Job: the moving half of a hinge. Two hinges carry a sheet-metal cover of about 2.2 kg, which opens by 105° whenever a cable is connected.

All sizes are from the pin's axis. The pin is 4 mm thick and 24 mm long, and it is held fast in the other half. That half has one knuckle, 10.4 mm long, in the middle of the pin. The cover's upper face is 2.1 mm above the axis when shut, and its edge ends 4.6 mm short of it. The leaf goes on top of the cover, where nothing limits its length, and is joined to it before painting.

The unit stands indoors. Each has two hinges, so order quantities are 4,000 a year.

The fixed half has the middle of the pin, so this leaf takes both ends. It has two knuckles 6 mm long with 12 mm between them, which leaves 0.8 mm on each side of the 10.4 mm knuckle. Together they use the pin's full 24 mm.

I cut it by laser from 2 mm DC01 and curl the knuckles three quarters round. This needs no separate tube and no weld at the pin, and plain low-carbon sheet takes the tight curl and the welds to the cover.

The bore is 4.2 mm. The pin is fast in the other half, so this one has to turn on it, and 0.2 mm of play allows that. It does so only in a bare bore: a powder coat of 0.06 to 0.08 mm would make the bore 0.12 to 0.16 mm smaller and leave as little as 0.04 mm. So the knuckles must be plugged while the cover is painted.

The flat part leaves the curl at its top, with its underside 2.1 mm above the axis. That is the level of the cover's face, so the leaf lies on it without a joggle. It reaches 28 mm from the axis and overlaps the cover by 23 mm for the welds. The gap between the knuckles runs 3 mm past the bore, to free the curls from the flat.

The model, in build123d:

```python
"""Cover hinge leaf."""

from build123d import *

PLATE = 2
HINGE_W = 24
LEAF_L = 28
HINGE_MID, KNUCKLE_GAP, KNUCKLE_RELIEF = 10.4, 0.8, 3
HINGE_PIN, HINGE_PLAY = 4, 0.2
ADD = Mode.ADD
CUT = Mode.SUBTRACT
WAY = {"X": (1, 0, 0), "Y": (0, 1, 0), "Z": (0, 0, 1)}


def about(size, middle=0):
    return middle - size / 2, middle + size / 2


def corners(u, v):
    return [(u[0], v[0]), (u[1], v[0]), (u[1], v[1]), (u[0], v[1])]


def square_to(axis, at):
    return {"X": Plane.YZ.offset(at), "Y": Plane.XZ.offset(-at), "Z": Plane.XY.offset(at)}[axis]


def prism(axis, points, span, radii=(), mode=ADD):
    """An outline with a radius at each corner, extruded along the axis."""
    with BuildSketch(square_to(axis, min(span))) as outline:
        Polygon(*points, align=None)
        for point, radius in zip(points, radii):
            if radius:
                fillet(outline.vertices().sort_by_distance((*point, 0))[0], radius)
    extrude(outline.sketch, abs(span[1] - span[0]), dir=WAY[axis], mode=mode)


def hinge_leaf(bore, knuckles):
    """The pin lies along x; the leaf runs toward -y above it and is curled three quarters round."""
    r = bore / 2
    with BuildPart() as leaf:
        prism("Z", corners(about(HINGE_W), (-LEAF_L, -r - KNUCKLE_RELIEF)), (r, r + PLATE), [2, 2])
        for span in knuckles:
            with BuildSketch(Plane.YZ.offset(span[0])):
                Circle(r + PLATE)
                Circle(r, mode=CUT)
                Rectangle(LEAF_L, LEAF_L, align=(Align.MAX, Align.MIN), mode=CUT)
                Polygon(*corners((-r - KNUCKLE_RELIEF - 1, 0), (r, r + PLATE)), align=None)
            extrude(amount=span[1] - span[0])
    return leaf.part


inner = HINGE_MID / 2 + KNUCKLE_GAP

result = hinge_leaf(HINGE_PIN + HINGE_PLAY, [(-HINGE_W / 2, -inner), (inner, HINGE_W / 2)])
```
